A contact strip for the sliding control connector of a circuit breaker links a wiping spring above a moulded block to a wire at its front. Datum: the block's base (z 0), a plane 21 mm behind its front face (y 0, rearward) and the column's centre line (x 0).

- Bed for the contact face: 2.3 wide at the rear and 3.0 at the front, centred at x −2.44, floor at z 32 at the rear, from y −21 to 19.
- The spring slides from y −15 to 15 and can run off over the rear end and back.
- Slot in the front wall: 2.94 x 0.97 at x 0, z 10, from y −20.4 to −18.2. The strip is pushed in from behind and must stay.
- Behind the block, up to y 21 is free, except from z 30.2 up: there the ribs on both sides of the bed run on to y 21.7 in points, which leave 2.3 between them at y 19 and more behind. A neighbouring strip runs at x 2.44.
- A 0.5 mm² wire is soldered on in front, at least 3 mm clear of the block.
- Up to 1 A at 230 V.
- 24 in a breaker: 48,000 a year.

With 48,000 a year it is stamped from 1 mm strip and folded on a multi-slide. Brass C260 takes the tight bends and solders well; silver plating keeps the wiped face clean at low current.

It is a U lying on its side. The upper leg, 1.8 wide, rests in the bed and gives a contact face from y −19.5 to the rear bend. The bends have a 1 mm inner radius, so the spring climbs back on over a round 2 mm edge. The web goes down behind the block, with its rear face at y 21.

The lower leg starts under the bed at x −2.44, steps across to the centre line and widens to 3 mm. That is 0.06 more than the slot, and barbs of 0.2 mm on each edge bite into the front wall as it is pushed home. The lug ends 6 mm in front of the block, with a 1.2 mm hole for the wire. A section of 1.8 mm² is ample for 1 A.

The part in CadQuery (millimetres):

```python
"""Lower strip. Pushed into the moving block from behind: its upper leg is the contact track, its lower one ends in a solder lug."""

import cadquery as cq

SIDES = (-1, 1)  # left, right
COLUMN_PITCH = 9.75
WAY_W = 1.8
LUG_W = 3
LUG_BARB = 0.2
STRIP_T = 1
BED_Z = 32
LUG_Z = (10, 21)
LUG_REACH = 6
PLUG_Y = (91, 133)

row = 0

half, x, z = (PLUG_Y[1] - PLUG_Y[0]) / 2, SIDES[row] * COLUMN_PITCH / 4, LUG_Z[row]
tip, w, lug = -half - LUG_REACH, WAY_W / 2, LUG_W / 2
bottom = z - STRIP_T / 2

# The inner bend radius is one thickness, the outer one two
strip = (
    cq.Workplane("YZ")
    .workplane(offset=x - w)
    .polyline([
        (1.5 - half, BED_Z + STRIP_T),
        (half, BED_Z + STRIP_T),
        (half, bottom),
        (half - 4, bottom),
        (half - 4, bottom + STRIP_T),
        (half - STRIP_T, bottom + STRIP_T),
        (half - STRIP_T, BED_Z),
        (1.5 - half, BED_Z),
    ])
    .close()
    .extrude(WAY_W)
    .edges("|X").edges(">>Y[-2]").fillet(STRIP_T)
    .edges("|X").edges(">Y").fillet(2 * STRIP_T)
)

solder_lug = (
    cq.Workplane("XY", origin=(0, 0, bottom))
    .polyline([
        (x - w, half - 4),
        (x + w, half - 4),
        (lug, half - 10),
        (lug, tip),
        (-lug, tip),
        (-lug, half - 10),
    ])
    .close()
    .moveTo(0, tip + 2)
    .circle(1.2 / 2)
    .extrude(STRIP_T)
    .edges("|Z").edges("<Y").fillet(1)
)

# barbs bite into the block's wall
barbs = (
    cq.Workplane("XY", origin=(0, 0, bottom))
    .polyline([
        (-lug, 1 - half),
        (lug, 1 - half),
        (lug + LUG_BARB, 2 - half),
        (-lug - LUG_BARB, 2 - half),
    ])
    .close()
    .extrude(STRIP_T)
)

result = strip.union(solder_lug).union(barbs)
```
